A left prosthetic foot is a carbon spring on a flat carbon sole leaf. It needs a soft foot-shaped cover, so that it fills a size 42 shoe and does not cut it. One per leg, 1,500 a year.

The origin is on the leg's axis at floor level, y to the rear.

- Sole leaf: 6 mm thick, y −156 to +89, 58 mm wide at the ball and 46 mm at the heel. Its underside is 16.6 mm up, apart from an arch in the middle.
- Main spring: 60 mm wide. It rises from the leaf and leaves through the top of the cover.
- Shoe inside: insole 14 mm up, 274 mm long, 101 mm wide at the ball.

The springs bend by nearly 20 mm at the toe, once a second, and the cover must follow without working loose. It has to come off by hand for inspection. The wearer's 1,226 N passes through its sole, often wet.

The cover has to stretch over a leaf much longer than its own opening, and then bend at every step. I choose silicone, pressed between a left and a right mould half round a loose last. The soft shell is stripped off the last, which allows undercuts inside.

Those undercuts hold it in place without glue:

- a rib all round the leaf, moulded 0.3 mm tight a side
- a pocket over the front 20 mm of the leaf
- a ledge over its last 10 mm; both are 4 mm thick

It goes on toe first and is then stretched over the heel.

Outside it is 268 mm long and 94 mm wide, a few millimetres inside the shoe, with the toe set 6 mm toward the inner side. The sole under the leaf is 2.6 mm thick, which matches the gap above the insole. The walls are as thin, so that they bend easily. At the sides and heel they thicken to a little over 4 mm just below the rim, whose top 1.25 mm is stepped back inside to 2.5 mm.

CAD program (CadQuery, mm):

```python
"""Foot shell."""

import math
import cadquery as cq

INSOLE_Z = 14
SIDES = (-1, 1)
BLADE_T = 10
BLADE_CENTRE = (18, 102)
BLADE_R = 46
BLADE_BACK = 11
KEEL_R = 194
KEEL_SLOPE = 9
KEEL_L = 54
TOE_BOLT_BACK = 18
SOLE_T, SOLE_TOE, SOLE_HEEL, SOLE_TOE_W, SOLE_HEEL_W = 6, -156, 89, 58, 46
SHELL_T = 2.6
RIM_T = 5.5
RIM_STEP = 2.5
SHELL_GRIP, TOE_POCKET, HEEL_LEDGE, LEDGE_T = 0.3, 20, 10, 4  # the shell is stretched over the sole spring
SHELL = [(14, -163, 90, 40, 31, 5), (19, -169, 95, 45, 36, 6), (25, -171, 97, 47, 39, 6), (32, -167, 97, 46, 39, 6), (39, -152, 97, 44, 39, 5), (46, -126, 97, 41, 39, 3),
         (53, -98, 97, 39, 39, 2), (60, -74, 97, 38, 39, 1), (65, -60, 97, 37.5, 39, 0), (70, -49, 97, 37, 39, 0)]


def sin(degrees):
    return math.sin(math.radians(degrees))


def cos(degrees):
    return math.cos(math.radians(degrees))


SOLE_Z = INSOLE_Z + SHELL_T
KEEL_Z = SOLE_Z + SOLE_T
BLADE_OUT = BLADE_R + BLADE_T
BLADE_RUN = (BLADE_CENTRE[1] - BLADE_BACK - BLADE_OUT * cos(KEEL_SLOPE) - KEEL_Z - (KEEL_R + BLADE_T) * (1 - cos(KEEL_SLOPE))) / sin(KEEL_SLOPE)
KEEL_Y = BLADE_CENTRE[0] + (BLADE_R - KEEL_R) * sin(KEEL_SLOPE) - BLADE_RUN * cos(KEEL_SLOPE)
TOE_BOLT_Y = KEEL_Y - KEEL_L + TOE_BOLT_BACK


def both_sides(half):
    """The corners of a symmetric outline, from those of its right half."""
    return [*half, *((-x, y) for x, y in reversed(half))]


def last(z, toe, heel, ball, seat, shift, inset=0.0):
    """A level outline of a left foot."""
    toe, heel, ball, seat = toe + inset, heel - inset, ball - inset, seat - inset
    nose = 0.3 * (heel - toe)
    stations = [(toe + 0.1 * nose, 0.48 * ball, 1), (toe + 0.42 * nose, 0.84 * ball, 0.7), (toe + nose, ball, 0.2), ((toe + nose + heel - 42) / 2, (ball + seat) / 2, 0),
                (heel - 42, seat, 0), (heel - 19, 0.9 * seat, 0), (heel - 4.5, 0.55 * seat, 0)]
    sides = [[cq.Vector(side * half - share * shift, y, z) for y, half, share in stations] for side in SIDES]
    points = [cq.Vector(0, heel, z), *reversed(sides[0]), cq.Vector(-shift, toe, z), *sides[1]]
    steps = [0, 1, 2, 3.1, 5.7, 8.3, 10, 11.2, 12.2]
    parameters = [*steps, *(2 * steps[-1] - s for s in steps[-2::-1])]
    return cq.Wire.assembleEdges([cq.Edge.makeSpline(points, periodic=True, parameters=parameters)])


def hollow(rows, wall):
    """The rows of the room inside a foot: where the instep slopes, its toe stands further back."""
    slopes = [0, *((b[1] - a[1]) / (b[0] - a[0]) for a, b in zip(rows, rows[2:])), 1]
    return [(z, toe + wall * (math.hypot(1, s) - 1), *rest, wall) for (z, toe, *rest), s in zip(rows, slopes)]


def sole_plate(z, height, grow=0.0):
    toe, heel = SOLE_TOE_W / 2 + grow, SOLE_HEEL_W / 2 + grow
    corners = both_sides([(toe - 3, SOLE_TOE - grow), (toe, TOE_BOLT_Y), (heel, -30), (heel, SOLE_HEEL + grow)])
    plan = (
        cq.Sketch()
        .polygon([*corners, corners[0]])
        .vertices("not (<Y or >Y)")
        .fillet(100)
        .reset()
        .vertices("<Y")
        .fillet(25 + grow)
        .reset()
        .vertices(">Y")
        .fillet(22 + grow)
        .reset()
    )
    return cq.Workplane("XY", origin=(0, 0, z)).placeSketch(plan).extrude(height)


def sole_keeper():
    """What holds the shell on the sole spring: a rib all round it, a pocket over its toe and a ledge over its heel."""
    rib_h = KEEL_Z + 0.5 - INSOLE_Z
    keeper = sole_plate(INSOLE_Z, rib_h, SHELL_T).cut(sole_plate(INSOLE_Z, rib_h, -SHELL_GRIP))
    for y in (SOLE_TOE + TOE_POCKET - 40, SOLE_HEEL - HEEL_LEDGE):
        end = cq.Workplane("XY", origin=(-50, y, INSOLE_Z)).box(100, 40, KEEL_Z + LEDGE_T - INSOLE_Z, centered=False)
        keeper = keeper.union(end)
    return keeper


def foot_shell_forms():
    outer = cq.Solid.makeLoft([last(*row) for row in SHELL])
    rows, (top, *rim) = hollow(SHELL, SHELL_T), SHELL[-1]
    rows = [(SOLE_Z, *SHELL[0][1:], 0.5), (21, *rows[1][1:]), *rows[2:-1], (top + 0.5, *rim, RIM_T)]
    rebate = cq.Solid.extrudeLinear(last(top - RIM_STEP / 2, *rim, RIM_STEP), [], cq.Vector(0, 0, 5))
    room = cq.Solid.makeLoft([last(*row) for row in rows]).fuse(rebate)
    bed = sole_plate(SOLE_Z, SOLE_T, -SHELL_GRIP)
    return outer, room.cut(sole_keeper().cut(bed).val())


outer, room = foot_shell_forms()
result = cq.Workplane(obj=outer).cut(cq.Workplane(obj=room))
```
